A turning H-frame carries two workpieces. This piece stands between them, and keeps stray laser light and spatter off the waiting one. Datum: floor, frame's axis; y runs along the screen; millimetres.

- The frame crosses its plane up to height 1,127, out to y = ±1,518.
- M8 threads: at y = ±1,538, heights 1,200, 1,440 and 1,680; at y = ±300 and ±1,200, height 1,218.
- M6 threads: at y = ±80, heights 1,170 and 1,310.
- The M8 places scatter by about 1 against the M6 ones, as the frame is welded.
- Shield at least 4,000 of length, up to 1,600 high, and down to 900 beside the frame.
- Stay within 2,400 of the axis and under 2,000.
- Emergency stop: up to 8 m/s² at the ends.
- Must not burn; 40 a year.

A stray beam rules out plastic and cloth, so the screen is painted steel sheet. It is 4,400 mm long and reaches from 760 to 1,730 mm above the floor.

A notch 3,042 mm wide lets it straddle the frame, with 4 mm of room above and 3 at each side. The ends hang down outside it.

Thickness follows from those ends, which stand 662 mm free of the last screws. At 8 m/s², 3 mm steel weighs in with 188 Pa. Over an end's full height of 970 mm, that bends the root with 40 N m. The screws hold only 480 mm of that height; reckoned on this alone, the root bears 56 MPa and the tip moves by about 20 mm. A sudden stop can double both, and mild steel yields at 235 MPa. The sheet weighs about 74 kg.

The 7 mm holes for M6 place the screen. Those for M8 are 10 mm, under wide washers, and take up the frame's scatter. The outer corners are rounded at 130 mm, because they sweep past people's height when the frame turns. One laser cut makes the whole outline, with no bends.

The model, in CadQuery:

```python
"""Screen, drawn flat: x runs along it (the brief's y), y is the height above the floor, and z = 0 is the face against the frame's threads."""

import cadquery as cq

FACED = 2


def grid(xs, ys):
    return [(x, y) for x in xs for y in ys]


def both(v):
    return (-v, v)


DISC_T = 25
DRUM_H = 630
DECK_T = 25
DECK_Z = DISC_T + DRUM_H + DECK_T - FACED
INDEX_FACE = 115
HUB_T = 25
HUB_NEST = 3
HUB_Z = DECK_Z + INDEX_FACE - HUB_NEST
FRAME_H = 300
END_W = 200
FRAME_Z = HUB_Z + HUB_T + FRAME_H / 2
FRAME_Y = 1300
JOINT_SIZE = (420, 324)
RISER_Z = FRAME_Z + FRAME_H / 2
HAND_HOLE_T = 10
SCREEN_L, SCREEN_Z, SCREEN_T, SCREEN_R = 4400, (760, 1730), 3, 130  # painted steel: it must stop a stray beam, and not burn
MAST_W = 40
MAST_SCREWS = (1200, 1440, 1680)
RISER_SCREWS, SCREEN_HOLES = grid(both(80), (1170, 1310)), (7, 10)  # coarse clearance holes for M6 and for M8, under wide washers
SHOE_T = 8
BRACE_SCREW = 103
BRACE_Y = (-1200, -300, 300, 1200)


def oblong(w, h, r, at=(0, 0)):
    return cq.Workplane("XY").center(*at).rect(w, h).extrude(SCREEN_T).edges("|Z").fillet(r)


SHOE_Y = FRAME_Y + END_W + HAND_HOLE_T + SHOE_T
MAST_Y = SHOE_Y + MAST_W / 2
SCREEN_SCREWS = grid(both(MAST_Y), MAST_SCREWS) + grid(BRACE_Y, (RISER_Z + BRACE_SCREW,))

low, top = SCREEN_Z
screen = (
    oblong(SCREEN_L, top - low, SCREEN_R, (0, (top + low) / 2))
    .cut(oblong(2 * (SHOE_Y + 3), 2 * (FRAME_Z + JOINT_SIZE[1] / 2 + 4), 10))
    .faces(">Z")
    .workplane(origin=(0, 0, SCREEN_T))
    .pushPoints(SCREEN_SCREWS)
    .hole(SCREEN_HOLES[1])
    .faces(">Z")
    .workplane(origin=(0, 0, SCREEN_T))
    .pushPoints(RISER_SCREWS)
    .hole(SCREEN_HOLES[0])
)

result = screen
```
